Design the sprung catch that locks a power supply to the lower lip of a DIN rail. Distances run back from the case's rear face, heights up from its underside, in mm.
- Rail: lip fronts at 6.5, lower edge at height 44.3, lips 1 or 1.5 thick. Panel at 14.
- Guide: a fixed hood, its wall at 4.3 to 5.5, with an opening from height 9.2 to 42. This is 17.2 wide, but 12.4 between heights 20.2 and 31. Runners under it stand 1.7 off the case, 7.3 to 8.8 either side of the middle.
- Travel 4 down, ended by a fixed stop at height 33, which stands 3.8 off the case.
- Spring: 4.6 across, axis at 3.4, pushing up at height 27 with 13 N, or 26 N when drawn.
- The rail's push may reach 60 N × 79.3 / 35 = 136 N at snap-on.
- Release by flat screwdriver below the case, at most 40 N.
- Yearly need: 200,000.

The catch has to snap over two lip thicknesses and let go to a screwdriver. It is stamped from 0.76 mm DC01, case-hardened and nickel-plated. A soft ramp would be scored by the rail, and friction matters here: with friction on ramp and guide, it locks at tan(47° / 2) = 0.43.

The ramp stands 47 degrees from the travel and ends 13.2 mm behind the case, 0.8 mm short of the panel. Snap-on takes an estimated 115 N at a friction of 0.34, still to be tested.

The catch leans 20 degrees, so the spring wedges the lip forward and takes up its thickness. It reaches 2.4 mm behind a 1 mm lip. A 1.5 mm lip costs 0.5 / tan 20° = 1.4 mm and leaves 1.0 mm.

Four folded legs have toes that run under the hood. A tongue bent in from a window bears on the spring. A pressed rib stiffens the plate above the screwdriver slot.

The model, in build123d:

```python
"""Slider."""

from math import radians, tan
from build123d import *

RAIL_W, RAIL_LIP = 35, 1
RAIL_TOP = 79.3
RAIL_FLOOR = 6.5
BRACKET_T = 1.21
HOOD_H = 4.3
SLIDER_T, SLIDER_R, SLIDER_W, SLIDER_END = 0.76, 0.4, 14.5, -6.3
PLAY = 0.2
SLIDER_X = BRACKET_T + HOOD_H + PLAY
CATCH_REACH, CATCH_ANGLE, JOGGLE_ANGLE, LIP_ANGLE, LIP_L = 2.4, 20, 55, 47, 4.6
CATCH_NIP, GUIDE_PLAY = 0.4, 0.1  # a rail keeps the slider this far off its stop; play over and under the toes
LEG_TOPS, LEG_W = (42, 20.2), 5
LEG_Y = SLIDER_W / 2 + SLIDER_R + SLIDER_T
TOE_X, TOE_L = 1.8, 5.5  # toes run under the hood
WINDOW, WINDOW_TOP, TONGUE_W = 8.8, 29.2, 4.6
RIB_Z, RIB_L, RIB_W, RIB_H = 9.3, 13, 3, 0.7
PULL_Z, PULL_SLOT = -2, (9.4, 1.8)
SPRING_TOP = 27
HOLDER_FLOOR = 1


def strip(points, thickness, radii):
    """Section of a bent strip: metal lies left of the points; radii are the inner ones."""
    corners = [Vector(p) for p in points]
    radii = radii if isinstance(radii, list) else [radii] * (len(corners) - 2)
    outer = [(b - a).cross(c - b).Z > 0 for a, b, c in zip(corners, corners[1:], corners[2:])]
    left = [(b - a).normalized().rotate(Axis.Z, 90) for a, b in zip(corners, corners[1:])]
    mitres = [(a + b) / (1 + a.dot(b)) for a, b in zip(left[:1] + left, left + left[-1:])]
    other = [p + m * thickness for p, m in zip(corners, mitres)]
    with BuildSketch() as section:
        with BuildLine():
            FilletPolyline(corners, radius=[r + thickness * o for r, o in zip(radii, outer)])
            FilletPolyline(other, radius=[r + thickness * (not o) for r, o in zip(radii, outer)])
            Line(corners[0], other[0])
            Line(corners[-1], other[-1])
        make_face()
    return section.sketch


def outline(*corners):
    """A face from corners (x, y) or (x, y, radius)."""
    with BuildSketch() as face:
        with BuildLine():
            Polyline([c[:2] for c in corners], close=True)
        make_face()
        for x, y, radius in (c for c in corners if len(c) == 3):
            fillet(face.vertices().sort_by_distance((x, y, 0))[0], radius)
    return face.sketch


def symmetric(*corners):
    """An outline from its right half."""
    return outline(*corners, *[(-c[0], *c[1:]) for c in reversed(corners) if c[0]])


def span(x0, x1, y0, y1, radius=0, mode=Mode.ADD):
    """A rectangle of the open sketch, by its edges."""
    with Locations(((x0 + x1) / 2, (y0 + y1) / 2)):
        if radius:
            RectangleRounded(abs(x1 - x0), abs(y1 - y0), radius, mode=mode)
        else:
            Rectangle(abs(x1 - x0), abs(y1 - y0), mode=mode)


t, r, x, y = SLIDER_T, SLIDER_R, SLIDER_X, SLIDER_W / 2
# the catch leans, so that the spring wedges a lip of 1 or 1.5 against the floor; the ramp falls from its crest
lean, ramp = Vector(0, 1).rotate(Axis.Z, -CATCH_ANGLE), Vector(0, -1).rotate(Axis.Z, LIP_ANGLE)
nip = Vector(RAIL_FLOOR + RAIL_LIP - GUIDE_PLAY, RAIL_TOP - RAIL_W + CATCH_NIP)
setback = (r + t) / tan(radians(CATCH_ANGLE + LIP_ANGLE) / 2)
crest = nip + lean * ((CATCH_REACH - (r + t) * (1 - lean.X)) / lean.Y + setback)
knee = nip - lean * 2 * CATCH_NIP
path = [crest + ramp * (setback + LIP_L), crest, knee, (x, knee.Y - (knee.X - x) / tan(radians(JOGGLE_ANGLE))), (x, SLIDER_END)]
with BuildPart() as slider:
    with BuildSketch(Plane.XZ):
        add(strip(path, t, r))
    extrude(amount=y, both=True)
    fillet(slider.faces().sort_by(Axis.X)[-1].edges().sort_by(SortBy.LENGTH)[:2], 1.2)
    # bowed end, screwdriver slot and spring window
    with BuildSketch(Plane.YZ.offset(x)):
        span(-y, y, SLIDER_END, 0)
        add(symmetric((2.5, SLIDER_END, 15), (y, SLIDER_END + 0.6, 1.5), (y, 0)), mode=Mode.SUBTRACT)
        with Locations((0, PULL_Z)):
            SlotOverall(*PULL_SLOT)
        add(symmetric((0, PULL_Z - 2.8, 0.8), (2.8, PULL_Z)))
        span(-WINDOW / 2, WINDOW / 2, WINDOW_TOP - WINDOW, WINDOW_TOP, 1)
    extrude(amount=t, mode=Mode.SUBTRACT)
    # tongue that bears on the spring
    with BuildSketch(Plane.XZ):
        add(strip([(HOLDER_FLOOR + 0.4, SPRING_TOP), (x + t, SPRING_TOP), (x + t, WINDOW_TOP)], t, r))
    extrude(amount=TONGUE_W / 2, both=True)
    # four legs with toes
    for top in LEG_TOPS:
        with BuildSketch(Plane.XY.offset(top)):
            add(strip([(TOE_X, -LEG_Y), (x + t, -LEG_Y), (x + t, LEG_Y), (TOE_X, LEG_Y)], t, r))
        extrude(amount=-LEG_W)
        with BuildSketch(Plane.XZ.offset(LEG_Y - t), Plane.XZ.offset(-LEG_Y)):
            add(outline((TOE_X, top), (HOOD_H - GUIDE_PLAY, top), (HOOD_H - GUIDE_PLAY, top + TOE_L, 0.6), (TOE_X, top + TOE_L, 0.6)))
        extrude(amount=t)
    # stiffening rib
    for face, mode in ((x + t, Mode.ADD), (x, Mode.SUBTRACT)):
        with BuildSketch(Plane.YZ.offset(face)):
            with Locations((0, RIB_Z)):
                SlotOverall(RIB_L + 2 * RIB_H, RIB_W + 2 * RIB_H, rotation=90)
        extrude(amount=RIB_H, taper=45, mode=mode)

result = slider.part
```
